The left elevator of a model glider has no linkage of its own: the right half turns it through a coupler on the hinge line, 20° up and down, against about 0.08 N m of air load. With the centre plane and hinge line as datum, the coupler's socket is a barrel 7 mm across from 12 to 24 mm out, with a tab that reaches 20 mm aft and lies 2 to 3.5 mm below the line; two pinned hinges with 3 mm shanks, 16 mm long, stand at 70 and 240, and the fixed tip begins at 273.5. The tailplane's section reaches 67 mm aft near the root and 59 at the tip, the rudder swings 25° about an upright line 17 mm aft on the centre plane, and 3,000 are needed a year.

I mould it in foam to the tailplane's section, from 12 to 272 mm out.

The rudder decides the inner rear corner. At 25° it would strike a square corner, so the edge runs outward from 12 mm at 24 mm aft, gaining 1 mm for every 2 mm of length. Forty mm aft it is then 20 mm out, where the rudder's side reaches about 15.

All the torque comes in at the inner end. The foam is notched for the socket's barrel and has a flat seat for its tab, which spreads the twist over a glued area about 16 mm long.

The front face is bevelled 12° above and below. With the tailplane's matching bevel that frees 24°, against 20° of travel. A carbon strip, 1 × 3 × 215 mm, stands on edge in a slot in the underside, 23 mm behind the hinge line, and stiffens the span between and beyond the hinges.

The part in CadQuery (millimetres):

```python
"""Left elevator."""

import math
import cadquery as cq

GAP = 0.1
EDGE_T = 3  # trailing edges
HINGE_GAP = 0.5
ELEVATOR_BEVEL = 12
ELEVATOR_HINGES = (70, 240)
STRIP_T, STRIP_H = 1, 3  # carbon strips on edge
SHORT_STRIP = 215
ELEVATOR_STRIP = (48, 23, 0.3)
TAIL = [(0, -86, 67, 14, 0), (11, -84, 67, 14, 0), (40, -79, 66, 12.5, 0), (95, -70, 65, 10, 0), (250, -42, 60, 7, 0), (285, -26, 58, 6, 0), (299, -4, 56, 5, 0), (305, 20, 50, 3.5, 0)]
TAIL_STATIONS = [11, 35, 65, 100, 145, 190, 228, 256, 276, 290, 299, 305]
ELEVATOR_SPAN, ELEVATOR_NOTCH = (12, 272), ((12, 24), (40, 80))  # the notch lets the rudder swing
SOCKET_D, SOCKET_W, SOCKET_TAB = 7, 12, (20, -3.5, -2)  # tab: its length, underside and top
HINGE_D = 3
HINGE_L = 16
HINGE_NOTCH = (5.2, 7)


def tan(degrees):
    return math.tan(math.radians(degrees))


def row_at(rows, x):
    """The row at x, on curves that pass through the given rows and never overshoot them."""
    rates = [[(v - u) / (b[0] - a[0]) for u, v in zip(a, b)] for a, b in zip(rows, rows[1:])]
    slopes = [rates[0], *([2 * p * q / (p + q) if p * q > 0 else 0 for p, q in zip(a, b)] for a, b in zip(rates, rates[1:])), rates[-1]]
    k = min(max(sum(r[0] <= x for r in rows) - 1, 0), len(rows) - 2)
    h = rows[k + 1][0] - rows[k][0]
    t = (x - rows[k][0]) / h
    return [(1 + 2 * t) * (1 - t) ** 2 * a + t * (1 - t) ** 2 * h * p + t * t * (3 - 2 * t) * b + t * t * (t - 1) * h * q
            for a, b, p, q in zip(rows[k], rows[k + 1], slopes[k], slopes[k + 1])]


def block(x0, x1, y0, y1, z0, z1):
    return cq.Workplane("XY").box(x1 - x0, y1 - y0, z1 - z0, centered=False).translate((x0, y0, z0))


def ordinates(row, y):
    """Underside and top of a flying surface's section at y: four-digit thickness on a mean line that ends at the hinge."""
    _, front, rear, thick, camber = row
    s, u = max((y - front) / (rear - front), 0), max(1 - y / front, 0) if front < 0 and y < 0 else 1
    half = 5 * (thick - 0.3 * EDGE_T) * (0.2969 * s ** 0.5 - 0.126 * s - 0.3516 * s ** 2 + 0.2843 * s ** 3 - 0.1036 * s ** 4) + s * EDGE_T / 2
    mean = camber * 6.75 * u * (1 - u) ** 2
    return mean - half, mean + half


def foil(rows, x):
    """The section at x."""
    row = row_at(rows, x)
    _, front, rear, _, _ = row
    ys = [front + (rear - front) * (1 - math.cos(math.radians(9 * k))) for k in range(11)]
    lower = [(y, ordinates(row, y)[0]) for y in ys]
    upper = [(y, ordinates(row, y)[1]) for y in ys]
    return (
        cq.Workplane("YZ", origin=(x, 0, 0))
        .spline(lower[:0:-1] + upper, parameters=list(range(21)))
        .close()
        .val()
    )


def bevelled(corners, bevel):
    """A control surface's room. Its face along the hinge line is bevelled."""
    reach = 20
    start, end = min(x for x, _ in corners), max(x for x, _ in corners)
    rear = max(y for _, y in corners)
    front = HINGE_GAP + reach * tan(bevel)
    plan = cq.Workplane("XY").polyline(corners).close().extrude(reach, both=True)
    profile = (
        cq.Workplane("YZ", origin=(start, 0, 0))
        .polyline([(HINGE_GAP, 0), (front, -reach), (rear, -reach), (rear, reach), (front, reach)])
        .close()
        .extrude(end - start)
    )
    return plan.intersect(profile)


def strip_slot(rows, at, length):
    """A strip lies just under the lower skin; its origin is the middle of its outer edge."""
    x, y, sunk = at
    inner, outer = (ordinates(row_at(rows, s), y)[0] + sunk for s in (x, x + length))
    return (
        block(-length / 2 - 0.5, length / 2 + 0.5, -(STRIP_T + GAP) / 2, (STRIP_T + GAP) / 2, -10, STRIP_H)
        .rotate((0, 0, 0), (0, 1, 0), -math.degrees(math.atan2(outer - inner, length)))
        .translate((x + length / 2, y, (inner + outer) / 2))
    )


def hinge_hole(x):
    """A drilled hole with its point, for a hinge's shank."""
    r, y = HINGE_D / 2, HINGE_NOTCH[1] / 2 - 0.5
    return (
        cq.Workplane("XY")
        .polyline([(0, y), (r, y), (r, HINGE_L), (0, HINGE_L + r / tan(59))])
        .close()
        .revolve(360, (0, 0), (0, 1))
        .translate((x, 0, 0))
    )


start, end = ELEVATOR_SPAN
skin = cq.Solid.makeLoft([foil(TAIL, x) for x in TAIL_STATIONS])
room = bevelled([(start, 0), (end, 0), (end, ELEVATOR_NOTCH[1][1]), *ELEVATOR_NOTCH[::-1]], ELEVATOR_BEVEL)
hinge_notches = (
    cq.Workplane("XY")
    .pushPoints([(x, 0) for x in ELEVATOR_HINGES])
    .rect(*HINGE_NOTCH)
    .extrude(20, both=True)
)
socket_notch = block(0, start + SOCKET_W + 0.5, -SOCKET_D / 2 - 2.5, SOCKET_D / 2 + GAP, -20, 20)

elevator = (
    cq.Workplane(obj=skin)
    .intersect(room)
    .cut(hinge_notches)
    .cut(socket_notch)
    .cut(block(0, start + SOCKET_W + GAP, 0, SOCKET_TAB[0] + GAP, -20, SOCKET_TAB[2]))
    .cut(strip_slot(TAIL, ELEVATOR_STRIP, SHORT_STRIP))
)
for x in ELEVATOR_HINGES:
    elevator = elevator.cut(hinge_hole(x))

result = elevator
```
